Guests reach into this compartment of a delivery robot, so it must be smooth, easy to wipe and closed to the machinery round it. Origin: the body's axis, at the top of the deck below; y toward the door.

- Contents: 10 kg; parcels 200 wide, 220 deep, 210 mm high.
- Door: its inner face turns on 177 mm radius.
- Shell opening in front of the door: about 241 x 255 mm at its inner edge, centred at z 132.75.
- Fixing: posts at the back, faces at y -125, with 4.5 mm holes at x ±75, z 60 and 160. M4 screws come from inside the compartment and go on into a shell behind.
- Floor support: four 5 mm rubber feet at x ±55, y 28 and 110.
- Sill: a separate 3 mm strip, bonded tight across the mouth, stands 13 mm above the floor and holds spills.
- Room: 262 mm between the sides, z 267 at the top.
- In service, a key must reach screws below at x ±90, y -48 and 132; otherwise the floor is liquid-tight.
- 3,000 a year.

A deep, seamless box with rounded corners is an injection moulding. I use ABS with 3 mm walls.

Outside it is 249 x 259.5 mm at the mouth, which fits the room and brings its inner walls within 1 mm of the shell opening's edges. It runs back to y -112. The sides have only 0.75 degrees of draft: over 286 mm that costs under 4 mm a side. The draft also tilts the floor toward the door, where the sill holds spills. Below the floor it leaves 4.9 mm at y 28 but only 3.8 mm at y 110, so 5 mm feet there push the floor up by 1.2 mm. The feet are stuck to the deck, so I ask the deck's designer for 4 mm feet at y 110; the pair at y 28 stays at 5 mm. The floor then rests on all four and squeezes each by less than 0.2 mm. The mouth is cut to 174 mm radius, 3 mm clear of the turning door.

Four hollow posts bridge the 13 mm from the back wall to the frame. The screw heads sink into them, onto 2.5 mm floors, so they clamp hard and stay out of the way of goods.

Four 10 mm holes in the floor stand over the service screws, and rubber plugs close them. They are drilled in a jig, since they run across the mould's opening direction.

The part in FreeCAD (millimetres):

```python
"""Bay liner. Under four bungs in its floor a key reaches the service screws. Front means the robot's front, toward -y; the door is at +y."""

import math
import FreeCAD as App
import Part
from FreeCAD import Vector

WALL = 3
DRAFT = 1
CLEAR = {3: 3.4, 4: 4.5, 5: 5.5, 6: 6.6}
NECK_Y = 42
POST = 20
FRONT_POST = (75, -135)
BAY_PITCH = 305
LINER_W, LINER_H, LINER_Z, LINER_R, LINER_BACK, LINER_DRAFT = 249, 259.5, 132.75, 174.5, -112, 0.75
LINER_SCREW_ZS = (60, 160)
WELL_FLOOR = 2.5
BUNG_D = 10


def both(x, y):
    return [(-x, y), (x, y)]


def four(x, y, y0=0):
    return both(x, y0 - y) + both(x, y0 + y)


PILLARS = four(90, 90, NECK_Y)
FLOOR = App.Placement(Vector(0, LINER_R, LINER_Z - LINER_H / 2 + WALL), App.Rotation(Vector(1, 0, 0), -LINER_DRAFT))
LINER_WELLS = [Vector(x, FRONT_POST[1] + POST / 2, z) for h in LINER_SCREW_ZS for x, z in both(FRONT_POST[0], h)]


def rounded(w, h, r, z):
    """The outline of a rounded rectangle at height z."""
    x, y = w / 2 - r, h / 2 - r
    corners = [(x, y, 0), (-x, y, 90), (-x, -y, 180), (x, -y, 270)]
    arcs = [Part.makeCircle(r, Vector(cx, cy, z), Vector(0, 0, 1), a, a + 90) for cx, cy, a in corners]
    edges = []
    for i, arc in enumerate(arcs):
        edges.append(Part.makeLine(arcs[i - 1].Vertexes[-1].Point, arc.Vertexes[0].Point))
        edges.append(arc)
    return Part.Wire(edges)


def prism(w, h, r, depth, taper=0):
    """A rounded rectangle drawn out along z; a positive taper narrows it."""
    d = depth * math.tan(math.radians(taper))
    return Part.makeLoft([rounded(w, h, r, 0), rounded(w - 2 * d, h - 2 * d, r - d, depth)], True, True)


def drum(r, z0, z1):
    return Part.makeCylinder(r, z1 - z0, Vector(0, 0, z0))


def peg(d, length, base, draft=DRAFT):
    """A boss or core pin along y that is d across at its base and grows by its draft."""
    return Part.makeCone(d / 2, d / 2 + length * math.tan(math.radians(draft)), length, base, Vector(0, 1, 0))


def liner_form(inset=0):
    form = prism(LINER_W - 2 * inset, LINER_H - 2 * inset, 20 - inset, LINER_R - LINER_BACK - inset, LINER_DRAFT)
    place = App.Placement(Vector(0, LINER_R, LINER_Z), App.Rotation(Vector(1, 0, 0), 90))
    form = form.transformed(place.toMatrix())
    edges = [e for e in form.Edges if e.BoundBox.YMax < LINER_BACK + inset + 1]
    return form.makeFillet(7 - inset, edges)


def moulded_liner():
    liner = liner_form().cut(liner_form(WALL))
    # The mouth follows the door
    liner = liner.common(drum(LINER_R - 0.5, -10, BAY_PITCH))
    # Four screws in wells clamp it, and the front shell, to the posts
    length = LINER_BACK - FRONT_POST[1] - POST / 2 + 1
    liner = liner.multiFuse([peg(13, length, p) for p in LINER_WELLS]).removeSplitter()
    for p in LINER_WELLS:
        liner = liner.cut(peg(8.5, 20, p + Vector(0, WELL_FLOOR, 0)))
        liner = liner.cut(Part.makeCylinder(CLEAR[4] / 2, WELL_FLOOR, p, Vector(0, 1, 0)))
    # The sprue is cut off level with the wells
    sprue = peg(4.5, length, Vector(0, FRONT_POST[1] + POST / 2, LINER_Z))
    return liner.fuse(sprue).removeSplitter()


liner = moulded_liner()
for x, y in PILLARS:
    bung = Part.makeCylinder(BUNG_D / 2, 3 * WALL, Vector(x, y - LINER_R, -1.5 * WALL))
    liner = liner.cut(bung.transformed(FLOOR.toMatrix()))

result = liner
Part.show(result)
```
